- Job: hold the spring-wound supply-cable reel of a cellar robot, low in the chassis. Ten a year.
- Datum: the reel's horizontal axis.
- Reel: 37 kg, centre of mass about 180 mm out from its mounting face. The face is 200 mm across, with four M10 threads, 18 deep, on a 170 mm circle at 45 degrees. Two leads, 12 and 5 mm thick, leave through its centre toward the support.
- Chassis floor: 225.6 mm below the axis.
- Cross tube on that floor: its near face is 173.3 mm ahead of the axis, and its top 105.6 mm below the axis.
- Steel wall: 233.3 mm ahead, rising from the tube past the reel.
- Surroundings: damp, salty air and splashes.

The reel overhangs, so its support must resist tipping: 37 x 9.81 x 0.18 = 65 N m. Floor, tube and wall all lie within reach of one upright plate, so I weld a single flat piece to all three. Its outline steps over the cross tube.

It is laser-cut from 12.7 mm stainless 304. If the 283 mm foot carried the whole moment alone, the stress would be 6 x 65,000 / (283 x 12.7²) = 8.5 MPa, so the plate stays stiff while the cable jerks. At this thickness an M10 x 25 bolt still finds 12 mm of thread in the reel.

The plate reaches 105 mm above the axis and 110 mm behind it, which backs the whole 200 mm face. A 40 mm hole in the middle passes both leads. The four bolt holes are 11 mm, and the free top corner has a 30 mm radius.

The part in FreeCAD (millimetres):

```python
"""Reel plate."""

import math
import FreeCAD as App
import Part
from FreeCAD import Vector


def sin(degrees):
    return math.sin(math.radians(degrees))


def cos(degrees):
    return math.cos(math.radians(degrees))


def ring(pcd, count, first=45):
    return [(pcd / 2 * cos(first + 360 / count * k), pcd / 2 * sin(first + 360 / count * k)) for k in range(count)]


T13 = 12.7
T25 = 25.4
CLEAR = {3: 3.4, 4: 4.5, 5: 5.5, 6: 6.6, 8: 9, 10: 11, 12: 13.5, 16: 17.5}
BASE_Z = 34
FLOOR = BASE_Z + T25
WALL_Y = 546  # 12.7 beyond the near face of the steel wall
WALL_BACK = WALL_Y - T13
MEMBER = (60, 120)
EDGE_TOP = FLOOR + MEMBER[1]
REAR_MEMBER_Y = WALL_BACK - MEMBER[0]
REEL_Y = 300
REEL_Z = 285
REEL_BOLTS = ring(170, 4)


def holes(points, d):
    """Cylinders for round holes through the plate at points (y, z)."""
    return [Part.makeCylinder(d / 2, T13 + 2, Vector(-T13 - 1, y, z), Vector(1, 0, 0)) for y, z in points]


foot, member, top, wall = FLOOR - REEL_Z, REAR_MEMBER_Y - REEL_Y, EDGE_TOP - REEL_Z, WALL_BACK - REEL_Y
radius = 30
corners = [
    (-110, 105 - radius),
    (-110, foot),
    (member, foot),
    (member, top),
    (wall, top),
    (wall, 105),
    (-110 + radius, 105),
]
points = [Vector(0, y, z) for y, z in corners]
middle = Vector(0, -110 + radius - radius * cos(45), 105 - radius + radius * sin(45))
arc = Part.Arc(points[-1], middle, points[0]).toShape()
outline = Part.Wire(Part.makePolygon(points).Edges + [arc])

plate = Part.Face(outline).extrude(Vector(-T13, 0, 0))
result = plate.cut(holes([(0, 0)], 40) + holes(REEL_BOLTS, CLEAR[10]))
Part.show(result)
```
